Under a sculpted hand on a 350 mm square plinth lies a soft, dark surface. It shows off the hand and hides what holds it.

Measured from the plinth's middle (x right, y to the rear), the hand stands on two 20 mm steel tubes at (71.6, 78.7) and (47.6, 54.6). Its fingertips hang 10 mm above the plinth and should just touch this surface. A metal plate lies flush in the plinth, 216 x 76 mm, centred at (0, 66); it must be covered with at least 15 mm to spare. Keep 40 mm of black plinth visible all round.

Visitors' fingers wear and soil it, so staff must be able to change it without taking the hand off. One a year, plus spares.

The fingertips fix the thickness at 10 mm. Open-cell foam gives under them, so it takes no real load from the hand.

A 250 mm square leaves a 50 mm border. It passes the plate's ends by 125 - 108 = 17 mm and its rear edge by 21 mm.

Two holes of 20.2 mm fit closely round the tubes. They alone would trap the pad under the hand. So a 0.5 mm slit runs from the front hole through the rear one and out at the rear edge, near the corner. The foam opens along it, slips off the tubes and closes again. Behind the wrist about 45 mm of the slit stays in view, as a fine line.

Laser cutting makes the outline, holes and slit in one pass with no die, and a spare comes from the same file.

The model, in CadQuery:

```python
"""Pad."""

import cadquery as cq

HEIGHT = 950  # of the plinth's top above the floor
PAD, PAD_T = 250, 10
PAD_SLIT = 0.5  # under the wrist, so that the pad is changed with the hand in place
HAND_TURN = 225
HAND_AT = cq.Location((90, 90, HEIGHT + PAD_T), (0, 0, HAND_TURN))
TUBES_AT = [(21, -5), (55, -5)]
TUBE_HOLE = 20.2


def spot(place, x, y, z=0):
    """Where a point of a placed piece lies."""
    return (place * cq.Location((x, y, z))).toTuple()[0]


TUBES = [spot(HAND_AT, *at)[:2] for at in TUBES_AT]  # in the plinth's plan

slit = (
    cq.Workplane("XY", origin=(*TUBES[1], 0))
    .transformed(rotate=(0, 0, HAND_TURN))
    .center(-PAD / 2, 0)
    .rect(PAD, PAD_SLIT)
    .extrude(PAD_T)
)

pad = (
    cq.Workplane("XY")
    .rect(PAD, PAD)
    .extrude(PAD_T)
    .faces(">Z")
    .workplane(origin=(0, 0, PAD_T))
    .pushPoints(TUBES)
    .hole(TUBE_HOLE)
    .cut(slit)
)

result = pad
```
